A drone's camera gimbal hangs from this part, which comes out with it through an 88 mm round well centred on the yaw axis. From that axis, with +y toward the tail, four M3 spacers above stand at (±32, 10) and (±12, -34). Four push-in dampers below, on a 36 mm square, need 6 mm holes in a 2 mm panel. Two M3 catch posts hang at (±30, -3). On top sit a driver box, 24 x 30 mm, with M2.5 threads at (0, ±8), and a plug with a 27 x 7 mm flange and M2.5 threads at (±11, 23.5). Leads go down on both sides of the driver through bushes for 10 mm holes. A hard landing pulls about 20 N on each catch post. We build 60 a year.

Everything here bolts or snaps to one level, from above or below, so a laser-cut plate does the job with no tooling. The dampers' necks ask for 2 mm, and 6061-T6 is stiff enough at that: 20 N on a catch post, 13 mm from the nearest spacer, bends a strip about 10 mm wide to roughly 40 MPa.

The outline follows the holes. It is 76 mm wide and 67 long with 4 mm corners, narrow at the front and widest by the rear spacers. Every corner stays within 42 mm of the yaw axis, so the plate passes the well with 2 mm to spare.

The bush holes lie 18 mm to either side of the centre, clear of the driver's 24 mm width. Screw holes are 3.4 mm for M3 and 2.9 for M2.5. The plate is tumbled to take off the laser's burr, then anodised.

The model, in CadQuery:

```python
"""Gimbal mount."""

import cadquery as cq

SHEET = 2
CLEAR = {1.6: 1.8, 2: 2.4, 2.5: 2.9, 3: 3.4, 4: 4.5}  # clearance holes, ISO 273 medium
BOX_HOLES = 8  # two tapped holes in each box, this far to either side
BUSH = (10, 8, 11.5)
DAMPER_NECK = 6
DAMPER_SQUARE = 36
MOUNT_SPACERS = [(sx * x, y) for sx in (1, -1) for x, y in ((32, 10), (12, -34))]
DRIVER_WAY_X = 18
CATCH_POSTS = [(30, -3), (-30, -3)]
DOCK_Y = 23.5
DOCK_FLANGE = (27, 7, 3)
DOCK_SCREWS = [(11, 0), (-11, 0)]


def square(side):
    return [(sx * side / 2, sy * side / 2) for sx in (1, -1) for sy in (1, -1)]


def box_screws(y):
    return [(0, y + BOX_HOLES), (0, y - BOX_HOLES)]


(x1, y1), (x2, y2), (x3, y3), rear = *MOUNT_SPACERS[:2], CATCH_POSTS[0], DOCK_Y + DOCK_FLANGE[1] / 2
corners = [(x2 + 4, y2 - 5), (x3 + 6, y3 - 5), (x1 + 6, y1 + 1), (DAMPER_SQUARE / 2 + 5, rear + 1)]
plate = (
    cq.Workplane("XY")
    .polyline(corners + [(-x, y) for x, y in reversed(corners)])
    .close()
    .extrude(SHEET)
    .edges("|Z")
    .fillet(4)
)

for places, d in (
    (MOUNT_SPACERS + CATCH_POSTS, CLEAR[3]),
    (square(DAMPER_SQUARE), DAMPER_NECK),
    (box_screws(0) + [(x, DOCK_Y) for x, _ in DOCK_SCREWS], CLEAR[2.5]),
    ([(DRIVER_WAY_X, 0), (-DRIVER_WAY_X, 0)], BUSH[0]),
):
    plate = plate.faces(">Z").workplane(origin=(0, 0, 0)).pushPoints(places).hole(d)

result = plate
```
